Moved by a hand knob, the plunger carries the valve of a refrigerant coupler through a 4.8 mm stroke at 34 bar; 20,000 are needed a year. Up from its lower end, with the stroke fully down, the body round it has a 9.0 mm bore whose O-ring wipes 0.7 to 7.5, gas entering at 12.3, an 8.6 mm bore that ends at 21.6 and stops it there, and a 6.0 mm post hole whose O-ring wipes 17.6 to 24.0; a 4x8 mm washer seats at 25.0, and a riveted one, 1.5 mm thick with a 3.1 mm hole countersunk to 4.0, at 26.3 pulls with 900 N. Inside go a retainer, M7x0.5 and 6.5 mm long with a 45 degree 7.6 mm head, a 5.4 mm spring seated at 15.7, and a 3.3 mm valve tail that reaches 20.0.

Its tip is upset over a washer, so the metal must be ductile: C260 brass, turned, finely finished where the seals run, and nickel plated.

The lower 8.3 mm is 8.92 mm across, which covers all that the O-ring wipes. Above it the plunger slims to 8.2 mm, so gas gets round it and behind it, and a 2.5 mm cross hole at 12.3 leads the gas inside without ever meeting the seal. The body ends at 16.8 mm, and its shoulder meets the end of the bore after 4.8 mm.

The post is 5.92 mm, then 3.9 mm through the knob, then a 3 mm shank for the rivet. At 900 N the shank carries 127 MPa, so the bar must not be annealed. The rivet head fills the washer's countersink.

Inside, a 6.5 mm chamber holds the spring, and a 3.5 mm hole guides the valve's tail.

The part in FreeCAD (millimetres):

```python
"""Plunger."""

import FreeCAD as App
import Part
from FreeCAD import Vector
from math import radians, tan

PLAY = 0.1
RUN = 0.08
SMALL_EDGE = 0.2
STROKE = 4.8
LIFT, LIFT_MAX = 1.8, 2  # of the valve pin on a port, and to its stop
PORT_NOSE_L = 4.75
PORT_TIP_Z = 12.5
CORE_PRESSED = 10.5  # its valve core rests 8.3 to 9.3 deep, and is pressed to this depth
SOCKET_L = PORT_TIP_Z - PORT_NOSE_L
DRILL_POINT = 118
BODY_Z = SOCKET_L + 0.25  # this end stands free: the lower body tightens on the shoulder
BODY_TO = 23.6
SIDE_Z = 18.5
BORE_D = 9
BORE_L = 27.8
POST_HOLE_D = 6
KNOB_Z = BODY_Z + BODY_TO
KNOB_H = 10.4
WEB_Z = 7.9
RECESS_L, WASHER_T = 1.6, 1.5  # the stiff washer leads the plunger's pull to the rim of the web
THRUST_BORE = 4
THRUST_T = 0.3
RETAINER_D = 7
RETAINER_PITCH = 0.5
SUNK_H = 0.5
CROSS_PIN_D = 1.5
PIN_Z = PORT_TIP_Z - CORE_PRESSED - LIFT
CROSS_PIN_TOP = PIN_Z + CORE_PRESSED + CROSS_PIN_D
PLUNGER_Z = CROSS_PIN_TOP + LIFT_MAX
PLUNGER_D, POST_D, JOURNAL_D, SHANK_D = BORE_D - RUN, POST_HOLE_D - RUN, THRUST_BORE - PLAY, 3
SEALING_L, SLIM_FROM, SLIM_D, LEAD_IN = 8.3, 9.6, 8.2, 0.5
PLUNGER_L = BODY_Z + BORE_L - STROKE - PLUNGER_Z
POST_TO = KNOB_Z + WEB_Z - THRUST_T - PLUNGER_Z
JOURNAL_TO = KNOB_Z + KNOB_H - RECESS_L + PLAY - PLUNGER_Z  # leaves the knob its end play
SHANK_TO = JOURNAL_TO + WASHER_T
CHAMBER_D, CHAMBER_L, TAPPED_L, GUIDE_D, GUIDE_L = RETAINER_D - RETAINER_PITCH, 15.7, 7.3, 3.5, 20.5
CROSS_HOLE_D, CROSS_HOLE_Z = 2.5, BODY_Z + SIDE_Z - PLUNGER_Z
RIVET_D, RIVET_H, RIVET_ROUND, DIMPLE_D = 4, 0.5, 0.4, 1.6


def turned(*corners):
    """Revolves a closed outline of (diameter, z) corners about the Z axis."""
    points = [Vector(d / 2, 0, z) for d, z in corners]
    outline = Part.makePolygon(points + points[:1])
    return Part.Face(outline).revolve(Vector(0, 0, 0), Vector(0, 0, 1), 360)


def point(d, angle=DRILL_POINT):
    """Length of a drill's point."""
    return d / 2 / tan(radians(angle / 2))


top = SHANK_TO + RIVET_H
body = turned(
    (0, 0),
    (PLUNGER_D - 2 * SMALL_EDGE, 0), (PLUNGER_D, SMALL_EDGE),
    (PLUNGER_D, SEALING_L), (SLIM_D, SLIM_FROM), (SLIM_D, PLUNGER_L),
    (POST_D, PLUNGER_L), (POST_D, POST_TO - LEAD_IN), (POST_D - LEAD_IN, POST_TO),
    (JOURNAL_D, POST_TO), (JOURNAL_D, JOURNAL_TO),
    (SHANK_D, JOURNAL_TO), (SHANK_D, SHANK_TO - (RIVET_D - SHANK_D) / 2), (RIVET_D, SHANK_TO), (RIVET_D, top),
    (0, top),
)
dimple = turned((0, SHANK_TO - point(DIMPLE_D)), (DIMPLE_D, SHANK_TO), (DIMPLE_D, top), (0, top))
bore = turned(
    (0, 0),
    (RETAINER_D + 2 * SUNK_H, 0), (RETAINER_D, SUNK_H), (RETAINER_D, TAPPED_L),
    (CHAMBER_D, TAPPED_L), (CHAMBER_D, CHAMBER_L),
    (GUIDE_D, CHAMBER_L), (GUIDE_D, GUIDE_L), (0, GUIDE_L + point(GUIDE_D)),
)
cross_hole = Part.makeCylinder(
    CROSS_HOLE_D / 2, 2 * PLUNGER_D, Vector(-PLUNGER_D, 0, CROSS_HOLE_Z), Vector(1, 0, 0)
)

plunger = body.cut(dimple)
rims = [e for e in plunger.Edges if all(abs(v.Z - top) < 1e-6 for v in e.Vertexes)]
plunger = plunger.makeFillet(RIVET_ROUND, rims).cut(bore).cut(cross_hole)

result = plunger
Part.show(result)
```
